This piece joins a small pneumatic gripper to a robot. Positions are x, y in mm from the common axis.

- Above: an adapter disc, 63 across, with clearance holes for M4 on a 52 mm circle at 0, 90, 180 and 270°. The screws come from above. Its underside has a recess 40 across and 5 deep.
- Below: a cylinder body, 29 square, with M5 threads at (9.9, 9.9) and (−9.9, −9.9). The threads begin 4.5 below its face and end at 12.
- Air fittings lie close under the piece on the −y side, with no room for screw heads or a driver.
- Later drives need M5 clearance at (12, −12) and (−12, 12), and M3 clearance at (15.5, 15.5) and (−15.5, −15.5).
- Load: 1.4 N m of bending with the gripper held level.
- Dry indoor use, low mass, 1,000 a year.

A flat disc does the whole job, so I cut it by laser from 3 mm aluminium 6061-T6 and then drill, countersink and tap it. It is 60 mm across, a little inside the adapter's edge, and is anodised.

The four holes on the 52 mm circle are tapped M4, because nothing can be tightened from below. In 3 mm the screws find just over four pitches of thread. That is enough: 1.4 N m across 52 mm pulls one screw with only 27 N.

Two 5.3 mm holes take M5 screws down into the cylinder. A 14 mm screw reaches 11 mm in and so has 6.5 mm of thread. Low heads, 3.5 mm high, stay inside the adapter's recess.

Plain holes for the later drives would fall short. The adapter's recess ends 20 mm from the axis, but low M5 heads there would reach 21.2 mm and M3 heads 24.7 mm, so the piece would not seat. These four holes are therefore countersunk at 90° from above, 10.5 mm across for M5 and 6.5 mm for M3, to take flat-head screws with a cross recess. The deeper countersinks use 2.6 of the 3 mm.

Both rims have their edges broken by 0.2 mm, the lower one because hands can reach it.

The part in FreeCAD (millimetres):

```python
"""Flange."""

import math

import FreeCAD as App
import Part
from FreeCAD import Vector

MOUNT_SQUARE = 19.8  # the cylinder's two M5 threads lie on this square's diagonal; here they get clearance holes
FLANGE_D, FLANGE_T = 60, 3
WRIST_PCD, WRIST_THREAD = 52, (4, 0.7)  # tapped: four M4 screws come down through the robot's adapter, so no head or driver passes the flow controls
SDA20_SQUARE, NEMA17_SQUARE = 24, 31  # spare holes for the series' other drives
M3_CLEAR = 3.2
M5_CLEAR = 5.3
M3_SINK_D, M5_SINK_D = 6.5, 10.5  # the spare holes lie too far out for the adapter's recess, so they take flat heads
EDGE = 0.2


def on_circle(diameter, first):
    """Four places on a pitch circle."""
    return [(diameter / 2 * math.cos(math.radians(a)), diameter / 2 * math.sin(math.radians(a))) for a in range(first, 360, 90)]


def diagonal(square, way=1):
    """Two opposite corners of a square pattern."""
    return [(s * square / 2, s * way * square / 2) for s in (-1, 1)]


MOUNT_HOLES = diagonal(MOUNT_SQUARE)
WRIST_HOLES = on_circle(WRIST_PCD, 0)
SUNK_HOLES = [(diagonal(SDA20_SQUARE, -1), M5_CLEAR, M5_SINK_D), (diagonal(NEMA17_SQUARE), M3_CLEAR, M3_SINK_D)]


def drill(x, y, diameter):
    """A cutter right through the flange."""
    return Part.makeCylinder(diameter / 2, FLANGE_T + 2, Vector(x, y, -1))


flange = Part.makeCylinder(FLANGE_D / 2, FLANGE_T)
flange = flange.makeChamfer(EDGE, [e for e in flange.Edges if isinstance(e.Curve, Part.Circle)])  # both rims
for x, y in WRIST_HOLES:
    flange = flange.cut(drill(x, y, WRIST_THREAD[0]))
for x, y in MOUNT_HOLES:
    flange = flange.cut(drill(x, y, M5_CLEAR))
for holes, diameter, sink_d in SUNK_HOLES:
    for x, y in holes:
        flange = flange.cut(drill(x, y, diameter))
        # a 90 degree sink is as deep as its radius
        flange = flange.cut(Part.makeCone(sink_d / 2, 0, sink_d / 2, Vector(x, y, FLANGE_T), Vector(0, 0, -1)))

result = flange
Part.show(result)
```
